- Holds the idler of a toothed belt and lets a technician tension it. 600 a year.
- Datum: idler axis x = y = 0, x toward the motor; z = 0 on the bed.
- Idler: flanges 23 mm across, underside at z 2.5, on a pin with a 7 mm press-fit foot.
- Belt: z 4 to 19, strands 18 mm apart inside. It pulls toward the motor with 100 N, up to about 140 N when accelerating.
- The 10 mm bed has a guide slot 14.2 mm wide, from x -16 to 25, and M4 threads at y ±19.5.
- An M3 jack screw comes from a 7 mm post at x 31, at z 11.5.
- Take-up: 5 mm.
- A saddle passes over with a channel 54 mm wide and 25 mm high.

The belt pulls at z 11.5, so the jack screw should push there too, or the block would tip while it is being set. A lug 7 mm wide and 15 mm high therefore stands between the strands and takes the screw's tip.

A tongue 14 mm wide and 6 mm deep runs in the bed's slot with 0.1 mm a side and keeps the idler square to the belt. It also gives the pin's foot 8 mm of metal, where the floor under the idler is only 2 mm thick. The floor lies 0.5 mm below the idler, and the raised sides keep 1.5 mm from its flanges.

Two slots, 9.5 x 4.5 mm, give the 5 mm of take-up. Two M4 screws at about 2 kN each hold some 600 N by friction, well above 140 N.

At 52 mm wide the block clears the saddle's channel by 1 mm a side. It is milled from aluminium bar, tongue and pin hole in one clamping.

The part in build123d (millimetres):

```python
"""Tension block. Its tongue runs in a slot of the bed. The jack screw pushes on a lug between the belt's strands, in line with their pull, and two screws lock it."""

from build123d import *

RIGHT = (1, 0, 0)
REAR = (0, 1, 0)
UP = (0, 0, 1)
SIDES = (-1, 1)
CLEARANCE = {3: 3.4, 4: 4.5, 5: 5.5, 6: 6.6, 8: 9.0}


def grid(xs, ys, zs):
    """All points of a pattern; each argument is one value or several."""
    many = lambda v: v if isinstance(v, (list, tuple)) else (v,)
    return [(x, y, z) for x in many(xs) for y in many(ys) for z in many(zs)]


def pair(half, about=0):
    return about - half, about + half


FLANGE_D = 23
WHEEL_Z = 2.5
PIN_FOOT_D = 7
TONGUE_W, TONGUE_H, TENSION_L, TENSION_H, TENSION_Y, TENSION_HALF, TENSION_SLOT = 14, 6, 20, 7, 19.5, 26, 9.5
TONGUE_X = (-TENSION_L / 2, 19)
POST_D = 7
POST_H = 15
CUT = Mode.SUBTRACT


def facing(spot, way):
    """A place whose z axis points that way."""
    return Plane(spot, REAR if way[0] else RIGHT, way).location


def block(xs, ys, zs, mode=Mode.ADD):
    with Locations(tuple(sum(span) / 2 for span in (xs, ys, zs))):
        Box(*(abs(b - a) for a, b in (xs, ys, zs)), mode=mode)


def boss(spots, way, d, length, mode=Mode.ADD):
    with Locations(*[facing(spot, way) for spot in spots]):
        Cylinder(d / 2, length, align=(Align.CENTER, Align.CENTER, Align.MIN), mode=mode)


def drill(spots, way, d, depth):
    boss(spots, way, d, depth, CUT)


def outline(plane, corners):
    """A sketch through corners (a, b) or (a, b, radius)."""
    with BuildSketch(plane) as sketch:
        with BuildLine():
            Polyline([c[:2] for c in corners], close=True)
        make_face()
        for a, b, radius in (c for c in corners if len(c) == 3):
            fillet(sketch.vertices().sort_by_distance((a, b, 0))[0], radius)
    return sketch.sketch


def mirrored(corners):
    """An outline from its half on the positive side of the first coordinate."""
    return [*corners, *[(-c[0], *c[1:]) for c in reversed(corners)]]


SKETCH_PLANES = {"x": (Plane.YZ, 1, RIGHT), "y": (Plane.XZ, -1, REAR), "z": (Plane.XY, 1, UP)}


def prism(axis, span, corners, mode=Mode.ADD):
    """Extrudes an outline along an axis; its corners are in the other two coordinates."""
    plane, sense, way = SKETCH_PLANES[axis]
    extrude(outline(plane.offset(sense * min(span)), corners), abs(span[1] - span[0]), way, mode=mode)


def slots(spots, length, width, depth, angle=0):
    with BuildSketch(Plane.XY.offset(spots[0][2])) as sketch:
        with Locations(*[spot[:2] for spot in spots]):
            SlotOverall(length, width, rotation=angle)
    extrude(sketch.sketch, -depth, mode=CUT)


relief, floor = FLANGE_D / 2 + 1.5, WHEEL_Z - 0.5
with BuildPart() as body:
    prism("x", TONGUE_X, mirrored([(TONGUE_W / 2, -TONGUE_H), (TONGUE_W / 2, 0), (TENSION_HALF, 0), (TENSION_HALF, floor)]))
    for s in SIDES:
        block(pair(TENSION_L / 2), (s * relief, s * TENSION_HALF), (floor, TENSION_H))
    block((relief, TONGUE_X[1]), pair(POST_D / 2), (floor, POST_H))
    slots(grid(0, pair(TENSION_Y), TENSION_H), TENSION_SLOT, CLEARANCE[4], TENSION_H)
    drill([(0, 0, -TONGUE_H)], UP, PIN_FOOT_D, TONGUE_H + WHEEL_Z)

result = body.part
```
